The rover's body hangs between two swinging side frames, and this bar shares their movement so that the body keeps the mean angle. Measure from the bar's centre.

It turns ±6° on a fixed pin of 2.95 mm diameter, which lies horizontal and square to the bar, between cheeks 6.6 mm apart. At each end an M3 screw, in line with the bar, holds a ball 6 mm wide whose centre is 59 mm out. At 42 mm out the bar passes through a window 8 mm wide in the body's side, and the window's sill ends the swing.

Worst load: someone presses the stop button, which puts 53 N down on the pin and 26.5 N up at each ball. Indoor use, dry dust. We build one rover a year, with one bar in it.

Bending at the centre decides the section: 26.5 N × 59 mm = 1,560 N mm. A 6 mm square bar with a 3 mm cross hole has a section modulus of 6 × (6³ − 3³)/12/3 = 31.5 mm³, so it bears 50 MPa. 6061-T6 yields at around 270. The 6 mm also leaves 0.6 in the cheeks and 1 on each side in the window.

Square bar is bought to size, so the work is sawing to 112 long and drilling. That length puts the end faces at ±56, where a 6 wide ball has its centre at 59. The pivot hole is reamed to 3, for 0.05 of play on the pin.

Each end is tapped M3, 8 deep, straight into the metal, which saves nuts outside the body. The bar is anodised black with the pivot masked, so the bore keeps its size.

The part in OpenSCAD (millimetres):

```openscad
// Differential bar.

$fn = 96;
eps = 0.01;

SIDES = [-1, 1];
ROCKER_FACE = 56;
BAR_HALF = ROCKER_FACE;
BAR = 6;
BAR_THREAD = 8;
PIN_D = 3;

// Hole of radius r, sunk to the given depth into the bar's +z end
module end_hole(r, depth) {
    translate([0, 0, BAR_HALF - depth])
        cylinder(r = r, h = depth + eps);
}

difference() {
    cube([2 * BAR_HALF, BAR, BAR], center = true);

    rotate([90, 0, 0])
        cylinder(d = PIN_D, h = BAR + 2 * eps, center = true);

    for (s = SIDES)
        rotate([0, s * 90, 0]) {
            end_hole(1.5, BAR_THREAD);  // M3
            end_hole(1.25, BAR_THREAD + 2);
        }
}
```
